Design the structural piece between the first two joints of a robot arm. Two per robot, 80 a year.

The origin is the centre of joint 1's output face, with x along its axis. Joint 2's output face lies at z = 28, facing +z, centred on x = 200, y = 15. Both outputs have a 20 mm pilot, 1.5 high, and six M3 threads and a 3 mm dowel on a 44.5 mm circle. The threads lie in two opposite groups of three, at steps of 30°; the dowel is one step beyond a group, counter-clockwise as one looks at the face. Joint 2's body, 81 mm across, lies below its face and swings with the upper arm.

Three 2 mm cores come out of joint 1's centre and enter joint 2's centre from above. Their plug, 21 × 15 × 5.5 mm, must be reachable. Covers fasten to both flanks and leave room up to z = 40.

Loaded and stretched, the arm puts 75 N m of bending on the first face and about 60 beside joint 2. A hard stop puts 185 on the first.

Arm weight counts, and the load has to climb sideways from one axis to a face 28 mm off it. I mill the bracket from one block of 7075-T6, so no joint lies in the load path.

A 7 mm flange meets joint 1, and a 10 mm plate, 66 mm across, lies on joint 2. The beam between starts 28 × 28 mm with a 19.5 mm bore for the cores. There 185 N m gives 185,000 × 14 / 44,100 = 59 MPa. It deepens in the middle and thins to a neck beside joint 2, where the swinging body leaves only the plate's thickness.

That neck, about 40 × 10 mm, is the weak point: 6 × 60,000 / (40 × 10²) = 90 MPa before any notch. So only a groove 7 wide and 3 deep runs along it, and the plug's pocket sits back in the deep beam. In a hard stop the neck sees no more than the first face's 185 N m. With the groove cut, that is 185,000 × 5.2 / 3,050 = 315 MPa; 7075-T6 from so thick a block yields at about 420.

The part in CadQuery (millimetres):

```python
"""Link 1 bracket."""

import math
import cadquery as cq

CLEAR = {3: 3.4}  # clearance holes, ISO 273
COUNTERBORE = {3: 6.5}  # for cap screws, DIN 974-1
PITCH = {3: 0.5}
PLAY = 0.03  # taken off a spigot that slides into its bore
OUT = 22.25
PILOT = 20
PILOT_H = 1.5
LINK_ANGLES = (-30, 0, 30, 150, 180, 210)
OUTPUT_DOWEL = 240
JOINT_DOWEL = 3
LINK_1 = 200
SHOULDER_OFFSET = 15
FLANGE_T, BRACKET_R = 7, 6.5
PITCH_AT = (LINK_1, SHOULDER_OFFSET)
BEAM, FLANGE_R = 14, 31
BEAM_SIDES = [(0, -14), (75, -14, 20), (140, 10, 10), (154, 28, 6), (240, 28), (240, 38), (120, 38, 20), (45, 14, 20), (0, 14)]
BEAM_PLAN = [(FLANGE_T - 1, -BEAM), (108, -BEAM, 10), (152, -19, 10), (200, -12), (200, 33), (152, 20.5, 10), (108, BEAM, 10), (FLANGE_T - 1, BEAM)]
BEAM_BORES, WINDOW_D = (70, 62), 17
GROOVES, GROOVE_W, GROOVE_DEPTH = [(116, 0), (140, 0), (180, SHOULDER_OFFSET), PITCH_AT], 7, 3
LINK_PLUG = (21, 15, 5.5)  # mated
BEAM_PLUG = (126, 0)  # link 1's plug lies in the deep part of the beam, clear of the neck that carries the whole arm
SIDE_PLATE_R, PLATE_SEAT = 33, 7  # the seat is the height of the screws' heads over the output face
COVER_SCREWS = [(28, 9.5), (100, 20)]
LOW, HIGH = 28, 38  # z from and to of the side plate


def polar(r, angles):
    return [(r * math.cos(math.radians(a)), r * math.sin(math.radians(a))) for a in angles]


def on_end(angles):
    """(x, y) of places on the bolt circle of a bracket's bending module."""
    x, y = PITCH_AT
    return [(x + u, y + v) for u, v in polar(OUT, [a + 90 for a in angles])]


def prism(points, half, plane):
    """A polygon extruded to both sides of a plane; a point's third number rounds its corner."""
    body = cq.Workplane(plane).workplane(offset=-half).polyline([p[:2] for p in points]).close().extrude(2 * half)
    for p in points:
        if len(p) > 2:
            corner = cq.Plane.named(plane).toWorldCoords(p[:2]).toTuple()
            body = body.edges(cq.selectors.NearestToPointSelector(corner)).fillet(p[2])
    return body


def rounds(spots, d, start, end, plane="XY"):
    """Cylinders of diameter d from start to end along the normal of a plane."""
    return cq.Workplane(plane).workplane(offset=start).pushPoints(spots).circle(d / 2).extrude(end - start)


def on_end_circle(edge):
    """Whether an upright edge lies where the beam runs into its round end."""
    c = edge.Center()
    return abs(math.dist((c.x, c.y), PITCH_AT) - SIDE_PLATE_R) < 1e-3 and abs(c.y - PITCH_AT[1]) > 1e-3


# the beam seen along its bending axis: its neck and its round end
plan = (
    prism(BEAM_PLAN, 50, "XY")
    .union(rounds([PITCH_AT], 2 * SIDE_PLATE_R, -50, 50))
    .edges("|Z")
    .filter(on_end_circle)
    .fillet(BRACKET_R)
)

# Beam and flange with the bores that seat the modules, before the other holes go in.
body = (
    prism(BEAM_SIDES, 70, "XZ")
    .intersect(plan)
    .union(rounds([(0, 0)], 2 * FLANGE_R, 0, FLANGE_T, "YZ"))
    .cut(rounds([(0, 0)], PILOT, 0, PILOT_H + 2, "YZ"))
    .cut(rounds([PITCH_AT], PILOT, -50, 50))
)

# the hole along the beam and its window
body = (
    body.cut(rounds([(0, 0)], PILOT - 0.5, 0, BEAM_BORES[0], "YZ"))
    .cut(rounds([(BEAM_BORES[1], 0)], WINDOW_D, 0, 50))
)

# screws and dowels of the flange and the side plate
body = (
    body.cut(rounds(polar(OUT, LINK_ANGLES), CLEAR[3], 0, FLANGE_T, "YZ"))
    .cut(rounds(polar(OUT, [OUTPUT_DOWEL]), JOINT_DOWEL + PLAY, 0, FLANGE_T + 2, "YZ"))
    .cut(rounds(on_end(LINK_ANGLES), CLEAR[3], LOW, HIGH))
    .cut(rounds(on_end([OUTPUT_DOWEL]), JOINT_DOWEL + PLAY, LOW, HIGH))
    .cut(rounds(on_end(LINK_ANGLES), COUNTERBORE[3], LOW + PLATE_SEAT, HIGH))
)

# The pocket for the plug, and the groove for its lead.
pocket = (
    cq.Workplane("XY", origin=(*BEAM_PLUG, HIGH - LINK_PLUG[2]))
    .rect(LINK_PLUG[0] + 3, LINK_PLUG[1] + 2)
    .extrude(LINK_PLUG[2])
    .edges("|Z")
    .fillet(3.5)
)
body = body.cut(pocket)
for a, b in zip(GROOVES, GROOVES[1:]):
    groove = (
        cq.Workplane("XY", origin=((a[0] + b[0]) / 2, (a[1] + b[1]) / 2, HIGH - GROOVE_DEPTH))
        .slot2D(math.dist(a, b) + GROOVE_W, GROOVE_W, math.degrees(math.atan2(b[1] - a[1], b[0] - a[0])))
        .extrude(GROOVE_DEPTH)
    )
    body = body.cut(groove)

# Blind threads for the covers, with the tap drill three pitches further
for side in (-1, 1):
    mouth = cq.Workplane("XZ", origin=(0, side * BEAM, 0)).pushPoints(COVER_SCREWS)
    body = body.cut(mouth.circle(3 / 2).extrude(side * 6))
    mouth = cq.Workplane("XZ", origin=(0, side * BEAM, 0)).pushPoints(COVER_SCREWS)
    body = body.cut(mouth.circle((3 - PITCH[3]) / 2).extrude(side * (6 + 3 * PITCH[3])))

result = body
```
